Along each side of a router table, outside the last clamping slot, runs a plank that closes the slot and widens the table; 600 are needed a year. Measure from the middle of that slot, on the bed's top. The inner neighbour is 15 mm high under a 3 mm facing, its lip ends 5 mm inside the datum and its floor 9 mm inside. The slot takes M8 T-nuts to DIN 508 for 10 mm slots, which must slide its full length of 1210 mm.

The bed supports the plank at y = 0, ±285 and ±572 mm, with an M4 thread under the slot's middle at each place. The bed's side wall also bears it all along, from 34.5 to 49 mm outside the datum. An upright passes 78 mm outside the datum. The gantry's guide rail lies lower down on the bed's side, from 49 to 64 mm outside the datum. The plank may have to bear 500 N anywhere, among chips and hands.

The section is constant over 1210 mm, so I extrude it in 6063 and saw it. It is 15 mm high like its neighbour, so its top lies 3 mm below the facing, and it ends 75 mm outside the datum, 3 mm short of the upright. An end at 65 mm would cover the guide rail too, but leave 13 mm, and that gap can crush a finger between the plank and the moving upright; ISO 13854 asks for 25 mm. A plank narrowed to 53 mm would give that, but it would bare the guide rail to chips and let fingers down to the carriages that run on it. So the plank shuts the gap instead: by ISO 13857 a slot of up to 4 mm keeps a fingertip from reaching more than 2 mm deep, and 3 mm leaves 1 mm for the tolerances of plank and gantry. The upright can still push a hand along this edge, but it can't draw a finger in.

Its lip starts 5 mm out and completes the 10 mm slot. The 3 mm floor runs on under the slot to within 0.2 mm of the neighbour, which puts the screws in the slot itself. They are countersunk M4, so the T-nuts slide over them.

One closed chamber with 2.5 mm walls stiffens the rest. Its second moment is about 16,000 mm⁴, so 500 N midway between two screws gives 500 × 285 / 4 × 8.3 / 16,000 = 18 MPa, even without the side wall. The chamber's 2.5 mm roof is stressed more when the load stands on its middle: a strip as wide as its 61 mm span, taken as hinged at both walls, sees 500 × 61 / 4 / (61 × 2.5² / 6) = 120 MPa. On the plank's outer edge, 26 mm beyond the bed's side wall, the load bends the 3 mm floor most: a strip of the same width sees 500 × 26 / (61 × 3² / 6) = 142 MPa, even without help from the roof. 6063-T6 yields at 170 MPa, so both hold. The sawn ends are broken by 0.3 mm for the hands.

The part in FreeCAD (millimetres):

```python
"""Edge plank."""

import FreeCAD as App
import Part
from FreeCAD import Vector

CLEARANCE = {3: 3.4, 4: 4.5, 5: 5.5, 6: 6.6, 8: 9}
SUNK_HEAD = {3: (6.72, 2), 4: (8.96, 2.5)}  # ISO 10642: head, key
EDGE_BREAK = 0.3  # on cut edges that a hand meets
CROSS_RIB_Y = 285
TABLE_W, TABLE_L = 830, 1210  # its sides end 3 short of the uprights, so that no finger gets in between
SLOTS_X = (0, 110, 220, 340)
SLOT_W, SLOT_ROOM, SLOT_LIP = 10, 18, 3.5  # T-slot for M8 bolts
PLANK_H, PLANK_FLOOR, PLANK_WALL, PLANK_GAP, PLANK_R = 15, 3, 2.5, 0.2, 0.5
PLANK_SCREWS_Y = (-572, -CROSS_RIB_Y, 0, CROSS_RIB_Y, 572)


def countersunk(m, depth, points):
    tools = []
    head = SUNK_HEAD[m][0]
    for p in points:
        tools.append(Part.makeCylinder(CLEARANCE[m] / 2, depth, p - Vector(0, 0, depth)))
        tools.append(Part.makeCone(0, head / 2, head / 2, p - Vector(0, 0, head / 2)))
    return tools


EDGE_PLANK_HOLES = countersunk(4, PLANK_FLOOR, [Vector(0, y, PLANK_FLOOR) for y in PLANK_SCREWS_Y])  # flush in the slot's floor, so that DIN 508 nuts pass


def outline(corners, radius):
    """Face at the plank's end, with its right-angled corners rounded."""
    points = [Vector(x, -TABLE_L / 2, z) for x, z in corners]
    arcs = []
    for i, p in enumerate(points):
        back = (points[i - 1] - p).normalize()
        ahead = (points[(i + 1) % len(points)] - p).normalize()
        diagonal = back + ahead
        centre = p + diagonal * radius
        middle = centre - diagonal.normalize() * radius
        arcs.append((p + back * radius, middle, p + ahead * radius))
    edges = []
    for i, (start, middle, end) in enumerate(arcs):
        edges.append(Part.LineSegment(arcs[i - 1][2], start).toShape())
        edges.append(Part.Arc(start, middle, end).toShape())
    return Part.Face(Part.Wire(edges))


def plank_section(left, floor_left, floor_right):
    """Outline and chamber of an edge plank. left is the middle of the slot beside it."""
    lip = PLANK_H - SLOT_LIP
    a = left + SLOT_ROOM / 2
    b = floor_right
    corners = [(floor_left, 0), (floor_right, 0), (b, PLANK_H)]
    corners += [(left + SLOT_W / 2, PLANK_H), (left + SLOT_W / 2, lip), (a, lip), (a, PLANK_FLOOR), (floor_left, PLANK_FLOOR)]
    x1, x2 = a + PLANK_WALL, b - PLANK_WALL
    z1, z2 = PLANK_FLOOR, PLANK_H - PLANK_WALL
    chamber = [(x1, z1), (x2, z1), (x2, z2), (x1, z2)]
    return outline(corners, PLANK_R), outline(chamber, 2 * PLANK_R)


EDGE_SECTION = (0, PLANK_GAP - SLOT_ROOM / 2, TABLE_W / 2 - SLOTS_X[3])


def plank(section, holes):
    body, chamber = plank_section(*section)
    length = Vector(0, TABLE_L, 0)
    part = body.extrude(length).cut(chamber.extrude(length))
    ends = [e for e in part.Edges if abs(abs(e.CenterOfMass.y) - TABLE_L / 2) < 1e-3]
    part = part.makeChamfer(EDGE_BREAK, ends)
    for hole in holes:
        part = part.cut(hole)
    return part


result = plank(EDGE_SECTION, EDGE_PLANK_HOLES)
Part.show(result)
```
